Every motor must carry its ratings, serial number and connection data where a fitter can read them years later. The label goes on the painted side of the housing, lengthwise along the motor. On the smaller motor it lies in a flat sunk land 54 mm high; on the larger one it has 62 mm between two grooves. Length is free on both, and one size should serve them. The print needs at least 75 x 45 mm. The smaller housing reaches about 120 °C, and both are wiped with oily rags and washed down. There are two motors in a set, so 3,000 a year.

The housing's wall is at least 10 mm thick behind the label, so short blind holes for rivets wouldn't breach it, but they would add drilling and riveting to every motor for no gain. So the label is self-adhesive. Polyester film takes fine print, withstands oil and keeps its shape at 120 °C, where vinyl would shrink; the adhesive must be rated for that heat too.

It is 80 x 53. The height is set by the smaller motor's 54 mm land and leaves 0.5 mm above and below for placing by hand. The length gives the print its room with a margin. At 0.5 thick it lies well below the edges of the sunk land, so rags don't catch it there. The corners have a 2 mm radius, since square ones lift first. A steel-rule die cuts the outline in one stroke.

The model, in build123d:

```python
"""Rating plate."""

import math
from build123d import *

PLATE = (80, 53, 0.5)  # rating plate


def corner_arcs(points):
    """For each corner (x, y) or (x, y, radius): where its rounding starts, its middle, its end and its centre."""
    arcs = []
    for before, p, after in zip([points[-1], *points], points, [*points[1:], points[0]]):
        at = Vector(p[:2])
        if len(p) == 2:
            arcs.append((at, None, at, None))
            continue
        a, b = (Vector(before[:2]) - at).normalized(), (Vector(after[:2]) - at).normalized()
        half, inward = math.acos(a.dot(b)) / 2, (a + b).normalized()
        run, centre = p[2] / math.tan(half), at + inward * (p[2] / math.sin(half))
        arcs.append((at + a * run, centre - inward * p[2], at + b * run, centre))
    return arcs


def outline(points, plane=Plane.XY):
    """A closed sketch through corners (x, y) or (x, y, corner radius)."""
    arcs, edges = corner_arcs(points), []
    for (start, middle, end, _), following in zip(arcs, [*arcs[1:], arcs[0]]):
        if middle is not None:
            edges.append(Edge.make_three_point_arc(start, middle, end))
        edges.append(Edge.make_line(end, following[0]))
    face = Face(Wire(edges))
    return plane * (face if face.normal_at().Z > 0 else -face)


def rounded_box(length, width, radius):
    return [(a * length / 2, b * width / 2, radius) for a, b in ((1, -1), (1, 1), (-1, 1), (-1, -1))]


PLATE_OUTLINE = rounded_box(*PLATE[:2], 2)

with BuildPart() as plate:
    extrude(outline(PLATE_OUTLINE), PLATE[2])

result = plate.part
```
